Under the nose of a field vehicle hangs a rubber flap that keeps stubble and stones from flying back. It needs a holder on the cover's floor.

The floor is 3 mm aluminium 5052, its underside 662 mm above ground, and it extends back from the front edge. The flap is 5 mm thick and 720 mm wide at the top. Its rear face hangs 8 mm behind the floor's front edge, and its upper edge is 656 mm above ground. A clamping strip covers it from the front, with fixings at 0, ±160 and ±320 mm from the middle, 645 mm above ground.

The flap weighs 1.2 kg. Stubble can drag it back with 300 N. Mud and water are constant, and the rubber will be replaced now and then. We need 25 a year.

The rubber has to be clamped flat along its whole width, and its holder has to sit flat against a floor. That makes an angle, 720 mm long, with two 30 mm legs. One is welded under the floor, and the other hangs down behind the flap.

Because the floor is aluminium 5052, the angle is too. It is 3 mm thick, laser-cut and bent once, with a 3 mm inner radius.

Five 5.5 mm holes for M5 screws lie 17 mm below the upper face, at the heights and spacing of the strip. Nuts behind the leg stay within reach, so the rubber can be changed without touching the weld.

The rubber gives way and folds back over the leg's lower edge, so its pull acts there. 300 N on 30 mm bends the leg with 9 Nm. Over 720 mm of 3 mm sheet that is about 8 MPa.

The part in build123d (millimetres):

```python
"""Flap angle. +x points forward; x = 0 is the face that the flap lies on, and z = 0 the upper face, 662 mm above ground."""

import math
from build123d import *

CLEAR = {3: 3.4, 4: 4.5, 5: 5.5, 6: 6.6, 8: 9, 10: 11, 12: 13.5, 16: 17.5}  # ISO 273, medium
SHEET = 3
BEAM_Z = 665
FLAP_TOP_W = 720
FLAP_ANGLE = 30
FLAP_SCREWS = [(y, 645) for y in (-320, -160, 0, 160, 320)]
Z = Vector(0, 0, 1)


def corner_arcs(points, radii):
    """Start, middle and end of the arc that rounds each inner point of a polyline."""
    arcs = []
    for a, b, c, r in zip(points, points[1:], points[2:], radii):
        back, on = (a - b).normalized(), (c - b).normalized()
        half = math.radians(back.get_angle(on)) / 2
        arcs.append((b + back * (r / math.tan(half)), b + (back + on).normalized() * (r / math.sin(half) - r), b + on * (r / math.tan(half))))
    return arcs


def rounded_line(points, radii):
    edges, last = [], points[0]
    for start, middle, end in corner_arcs(points, radii):
        edges += [Edge.make_line(last, start), Edge.make_three_point_arc(start, middle, end)]
        last = end
    return edges + [Edge.make_line(last, points[-1])]


def folded(plane, points, t, radius):
    """Section of a folded sheet. The points run along its outside, turning left; radius is the inner one, or one for each bend."""
    outer = [Vector(p) for p in points]
    radii = radius if isinstance(radius, (list, tuple)) else [radius] * (len(outer) - 2)
    left = [Z.cross((b - a).normalized()) for a, b in zip(outer, outer[1:])]
    inner = [p + (m + n) * (t / (1 + m.dot(n))) for p, m, n in zip(outer, [left[0], *left], [*left, left[-1]])]
    ends = [Edge.make_line(outer[k], inner[k]) for k in (0, -1)]
    return plane * Face(Wire(rounded_line(outer, [r + t for r in radii]) + rounded_line(inner, radii) + ends))


def drill(plane, points, d, depth=None):
    """Holes in the piece being built: right through, or to depth on both sides of the plane."""
    with Locations(plane):
        with Locations(*points):
            Hole(d / 2, depth)


with BuildPart() as angle:
    extrude(folded(Plane.XZ, [(0, -FLAP_ANGLE), (0, 0), (-FLAP_ANGLE, 0)], SHEET, SHEET), amount=FLAP_TOP_W / 2, both=True)
    drill(Plane.YZ, [(y, z - BEAM_Z + SHEET) for y, z in FLAP_SCREWS], CLEAR[5])

result = angle.part
```
